Design the ring that tops a safety lamp's glass frame and carries its wind shield. Zero is its underside.

Five posts with 4.5 mm bodies and 3 mm tenons stand on a 36.5 mm radius, 60° apart. The sixth place takes a tube with a 6.6 mm spigot, 1.7 mm long. A 4 mm rod rises through that tube and past you, but its 4.7 mm body must not follow.

From below, a gauze holder is clamped against your underside. It is 63 mm across, and its 50.6 mm collar rises 7 mm through your middle.

The shield's ring has an M58x1.5 female thread, 6 mm long, starting 5 mm above the feet it stands on. The feet cover radii 39 to 40.5 mm. When it is screwed home, a groove in it must stand over the rod.

At least 250 mm² of air must pass up through you, outside the gauze holder. Pull is 100 N. 3,000 a year.

Flange and threaded neck come as one brass casting in CC754S, turned all over. Cutting it from solid bar 82 mm across would turn most of the metal to chips.

The flange is 3 mm thick and 82 mm across, so the shield's feet stand on it. The neck rises to 15 mm, 1 mm past the mating thread, and its 53 mm bore clears the gauze collar by 1.2 mm a side. A 2.5 mm relief at its foot lets the thread run out.

Eighteen holes of 4.5 mm, three between each pair of posts, pass 18 × 15.9 = 286 mm² of air.

The post holes are countersunk to 4.8 mm on top, so the tenons rivet flush. The sixth place has a pocket 1.8 mm deep with a 4.2 mm hole above it: the rod's end passes and its body is caught.

All holes are drilled in time with the thread, which brings the shield's groove over the rod.

The part in FreeCAD (millimetres):

```python
"""Upper ring."""

import math

import FreeCAD as App
import Part
from FreeCAD import Vector

PLAY = 0.05
BONNET_THREAD = 58
PITCH = 1.5
ROOT = 0.75 * PITCH  # depth of an outside thread's relief and lead-in
RING_R = 41
UPPER_T = 3
UPPER_BORE, UPPER_H, UPPER_RELIEF = 53, 15, 2.5
PILLAR_X = 36.5
BAYS = 6
TENON_D, SINK_D = 3, 4.8  # riveted flush into the upper ring
SLEEVE_END_D = 6.6
SLEEVE_END_L = 1.8
ROD_HOLE_D = 4.2
AIR_D = 4.5
PILLAR_ANGLES = [360 / BAYS * i for i in range(1, BAYS)]
AIR_ANGLES = [90 / BAYS * i for i in range(4 * BAYS) if i % 4]  # three holes to a bay


def spots(x, angles):
    return [
        Vector(x * math.cos(math.radians(angle)), x * math.sin(math.radians(angle)), UPPER_T)
        for angle in angles
    ]


def height(edge):
    return edge.CenterOfMass.z


r, start = BONNET_THREAD / 2, UPPER_T + UPPER_RELIEF

# flange
flange = Part.makeCylinder(RING_R, UPPER_T)
flange = flange.makeFillet(1, [min(flange.Edges, key=height)])
flange = flange.makeFillet(0.6, [max(flange.Edges, key=height)])

# thread relief, threaded neck and bore
relief = Part.makeCylinder(r - ROOT, UPPER_RELIEF, Vector(0, 0, UPPER_T))
neck = Part.makeCylinder(r, UPPER_H - start, Vector(0, 0, start))
neck = neck.makeChamfer(ROOT, [max(neck.Edges, key=height)])
ring = flange.fuse(relief).fuse(neck)
ring = ring.cut(Part.makeCylinder(UPPER_BORE / 2, UPPER_H))

# tenon holes and air holes, from the top of the flange
down = Vector(0, 0, -1)
for spot in spots(PILLAR_X, PILLAR_ANGLES):
    ring = ring.cut(Part.makeCylinder(TENON_D / 2 + PLAY, UPPER_T, spot, down))
    ring = ring.cut(Part.makeCone(SINK_D / 2, 0, SINK_D / 2, spot, down))
for spot in spots(PILLAR_X, AIR_ANGLES):
    ring = ring.cut(Part.makeCylinder(AIR_D / 2, UPPER_T, spot, down))

# rod hole, with the sleeve's seat on the underside
rod = Vector(PILLAR_X, 0, 0)
ring = ring.cut(Part.makeCylinder(ROD_HOLE_D / 2, UPPER_T, rod))
result = ring.cut(Part.makeCylinder(SLEEVE_END_D / 2 + PLAY, SLEEVE_END_L, rod))

Part.show(result)
```
